Under a toy quadcopter, an infrared emitter and a receiver sit side by side and look at the floor. Stray light passing straight between them would blind the receiver, so each gets a shade. Depths are measured down from the circuit board's underside, in mm.

- Both are 3.0 round, 5.2 long, with a flange 3.8 across and 1.0 thick against the board. They are soldered in, with centres 5.5 apart.
- A deck lies from 3.5 to 4.4, with a 4.8 hole under each.
- A battery tray's wall begins 2.45 from their centres, below the deck.
- Nothing limits the length down to 15.
- The shade is fitted to the component before the board is lowered into place. It must never fall out as a small part, even if its grip loosens.
- Falls of 1 m; the toy weighs 40 g.

Make 400,000 a year.

What matters is an opaque wall that reaches past the lens. A tube of black PP, 8.0 mm long, starts at the board and ends 2.8 mm below the lens, so no light passes straight from lens to lens. A tube that started under the flanges would leave them bare: they face each other across 1.7 mm, and their epoxy lets infrared straight through to the receiver. So a lip round the flange, 1.0 mm high and 3.9 mm inside, carries the tube up to the board. After the draft outside, that lip's wall is 0.32 mm at its rim, about as thick as a film hinge, which PP fills. At 4.6 mm outside the tube passes the deck's hole with 0.1 mm all round and stays 0.15 mm off the tray's wall.

Under the lip the bore is 2.95 mm and grips the 3.0 mm body. Below that it opens slightly for draft. The wall there is about 0.8 mm, which injection moulding fills easily, with the bore along the pull and the parting through the lug.

A press fit on a smooth round body can creep loose, so the tube has a second hold. A lug stands 0.8 mm out of its side, 0.2 mm above the deck. It goes in from above with the board and cannot pass the hole, so a loose tube stays in the toy.

CAD program (CadQuery, mm):

```python
"""Floor sleeve."""

import math
import cadquery as cq

DRAFT = 0.6  # degrees, on the outside from the lug's middle down
LED_D, LED_FLANGE_D, LED_FLANGE_H = 3.0, 3.8, 1.0
TUBE_D, TUBE_L = 4.6, 7.0  # the sleeves that look down; their length is from the flange down
LUG_AT, LUG_L, LUG_W, LUG_OUT = 1.8, 1.0, 1.2, 0.8


def lean(height, angle=DRAFT):
    """What the draft takes off over that height."""
    return height * math.tan(math.radians(angle))


def turned(points):
    """A profile of (radius, z) revolved about z."""
    return cq.Workplane("XZ").polyline(points).close().revolve(360, (0, 0), (0, 1))


def make_floor_sleeve():
    """Keeps the floor emitter's light out of its receiver. Its lug lies over the deck, so that it cannot drop out.
    z runs downward from the flange's lower face, 1.0 below the board's underside, to which a lip reaches up round the flange."""
    r, grip, flange = TUBE_D / 2, LED_D / 2 - 0.025, LED_FLANGE_D / 2 + 0.05
    sleeve = turned([
        (grip + 0.2, 0),
        (flange, 0),
        (flange, -LED_FLANGE_H),
        (r - 0.03, -LED_FLANGE_H),
        (r, LUG_AT),
        (r - lean(TUBE_L - LUG_AT), TUBE_L),
        (grip + 0.07, TUBE_L),
        (grip, 2.6),
        (grip, 0.2),
    ])
    lug = (
        cq.Workplane("XY", origin=(-r - LUG_OUT, 0, LUG_AT))
        .box(LUG_OUT + 0.4, LUG_W, LUG_L, centered=(False, True, True))
    )
    return sleeve.union(lug)


result = make_floor_sleeve()
```
